This part bolts a gas check valve to its base block and guides the moving poppet. Heights are from the base face, on the valve's axis.

- Base: flange 28.5 x 16 x 6.5 mm; two M4 cap screws 21.8 mm apart, heads 7 mm; port 4.6 mm; gasket recess 7.8 x 1 mm; bead on a 5.2 mm circle, 0.6 wide, 0.1 proud of the recess floor.
- Spring: 5.7 mm outside, lower end at 4.9.
- Poppet: 7.94 mm, lower end at 7.9 shut; it must stop on metal at 6.4. Its 2.5 mm gas holes are then centred at 20.4.
- Upper body: permanent, gas-tight joint at 22; outside 16.8, locating bore 15.4 for 0.6 mm, then a 14 mm chamber.

Leakage past the base gasket must be detectable beside the bolted valve. Loads are 0.7 MPa and 30 N m about the axis. Gases include dry chlorine; no grease. 2,000 a year.

Chlorine and a permanent, gas-tight joint point to 316L, turned from bar, milled, drilled and electropolished; the bead is lapped.

The screw heads reach in to 7.4 mm from the axis, so the neck is 14 mm and clears them by 0.4. Round the 8 mm guide bore that leaves a 3 mm wall, with 62 MPa of shear at 30 N m.

The bore gives the poppet 0.06 mm of play, and its floor at 6.4 is the stop. Below it, a 6 mm pocket seats the spring. With the poppet down, its gas holes dip below the chamber floor at 20, so a 1.2 mm chamfer opens the bore's mouth to them.

The top is a butt face for welding, with a 15.37 mm spigot, 0.6 high, to centre the upper body. For the leak test, a channel 0.3 mm deep runs from the recess to a 1.2 mm riser and a 1 mm hole in the neck, clear of the gas.

The part in build123d (millimetres):

```python
"""Lower body."""

from build123d import *

BORE = 4.6
EDGE = 0.2
FLANGE_L, FLANGE_W, FLANGE_T = 28.5, 16, 6.5
BOLT_PITCH, BOLT_HOLE = 21.8, 4.5
RECESS_D, RECESS_DEPTH = 7.8, 1
RING_W, RING_H = 0.6, 0.1  # round sealing bead; it sinks into the gasket until the recess's floor bears
LAPPING = 0.02  # taken off the bead's crest, to a mirror finish
NECK_D, NECK_FILLET = 14, 0.2
BARREL_D, BARREL_Z = 16.8, 18
JOINT_Z = 22
LOCATING_D, SPIGOT_PLAY, SPIGOT_H, SPIGOT_CHAMFER = 15.4, 0.03, 0.6, 0.15
CHAMBER_D, FLOOR_Z, ROOF_Z, CHAMBER_FILLET = 14, 20, 25, 1  # the whole flow sweeps the weld's root
TEST_D, TEST_Z = 1, 8.2
RISER_D, RISER_R, RISER_L = 1.2, 5.6, 9
CHANNEL_W, CHANNEL_DEPTH = 1.5, 0.3
STROKE = 1.5  # from rest, where the spring holds the O-ring shut on the seat
SQUEEZE = 0.3  # back pressure lifts the poppet so far, until its collar meets the roof: 11% squeeze
GUIDE_D = 8
GUIDE_L = 10
GUIDE_CHAMFER = 1.2
WAIST_L = 6
COLLAR_L = 0.8
SPRING_L = 5.2
POCKET_D, POCKET_L = 6, 2.2
RING_D, RING_Z = BORE + RING_W, RECESS_DEPTH - RING_H
SPIGOT_D, SPIGOT_TOP = LOCATING_D - SPIGOT_PLAY, JOINT_Z + SPIGOT_H
COLLAR_Z = GUIDE_L + WAIST_L
COLLAR_TOP = COLLAR_Z + COLLAR_L
POPPET_Z = ROOF_Z - SQUEEZE - COLLAR_TOP
STOP_Z = POPPET_Z - STROKE
SPRING_Z = POPPET_Z + POCKET_L - SPRING_L
UP = (Align.CENTER, Align.CENTER, Align.MIN)


def corners(section, *places):
    """The corners of a turned half section at the given diameters and heights."""
    return [section.vertices().sort_by_distance((d / 2, z, 0))[0] for d, z in places]


with BuildPart() as body:
    Box(FLANGE_L, FLANGE_W, FLANGE_T, align=UP)
    fillet(body.edges().filter_by(Axis.Z), 2 * EDGE)
    chamfer(body.edges().filter_by(Plane.XY), EDGE)
    with BuildSketch(Plane.XZ) as neck:  # neck, foot of the barrel and spigot
        Polygon((0, FLANGE_T), (NECK_D / 2, FLANGE_T), (NECK_D / 2, BARREL_Z),
                (BARREL_D / 2, BARREL_Z), (BARREL_D / 2, JOINT_Z),
                (SPIGOT_D / 2, JOINT_Z), (SPIGOT_D / 2, SPIGOT_TOP), (0, SPIGOT_TOP), align=None)
        chamfer(corners(neck, (BARREL_D, BARREL_Z)), EDGE)
        chamfer(corners(neck, (SPIGOT_D, SPIGOT_TOP)), SPIGOT_CHAMFER)
    revolve()
    fillet(body.faces().filter_by(Plane.XY).sort_by(Axis.Z)[1].inner_wires()[0].edges(), NECK_FILLET)
    with BuildSketch(Plane.XZ) as inside:  # recess, bead, outlet, spring pocket, guide bore and chamber
        with BuildLine():
            outline = Polyline(
                (BORE / 2, RECESS_DEPTH), (BORE / 2, SPRING_Z), (POCKET_D / 2, SPRING_Z), (POCKET_D / 2, STOP_Z),
                (GUIDE_D / 2, STOP_Z), (GUIDE_D / 2, FLOOR_Z), (CHAMBER_D / 2, FLOOR_Z),
                (CHAMBER_D / 2, SPIGOT_TOP), (0, SPIGOT_TOP), (0, 0), (RECESS_D / 2, 0),
                (RECESS_D / 2, RECESS_DEPTH), (BORE / 2 + RING_W, RECESS_DEPTH))
            ThreePointArc(outline @ 1, (RING_D / 2, RING_Z - LAPPING), outline @ 0)
        make_face()
        Rectangle(RECESS_D / 2, RING_Z, align=Align.MIN)  # lapped crest
        chamfer(corners(inside, (POCKET_D, STOP_Z)), EDGE)
        chamfer(corners(inside, (GUIDE_D, FLOOR_Z)), GUIDE_CHAMFER)
        fillet(corners(inside, (CHAMBER_D, FLOOR_Z)), CHAMBER_FILLET)
    revolve(mode=Mode.SUBTRACT)
    with GridLocations(BOLT_PITCH, 0, 2, 1):
        Hole(BOLT_HOLE / 2)
    with BuildSketch():  # leak-test channel and riser
        SlotCenterPoint((0, -RECESS_D / 2), (0, -RISER_R), CHANNEL_W)
    extrude(amount=CHANNEL_DEPTH, mode=Mode.SUBTRACT)
    with Locations((0, -RISER_R)):
        Cylinder(RISER_D / 2, RISER_L, align=UP, mode=Mode.SUBTRACT)
    with Locations(Pos(0, -RISER_R, TEST_Z) * Rot(X=90)):
        Cylinder(TEST_D / 2, NECK_D / 2, align=UP, mode=Mode.SUBTRACT)

result = body.part
```
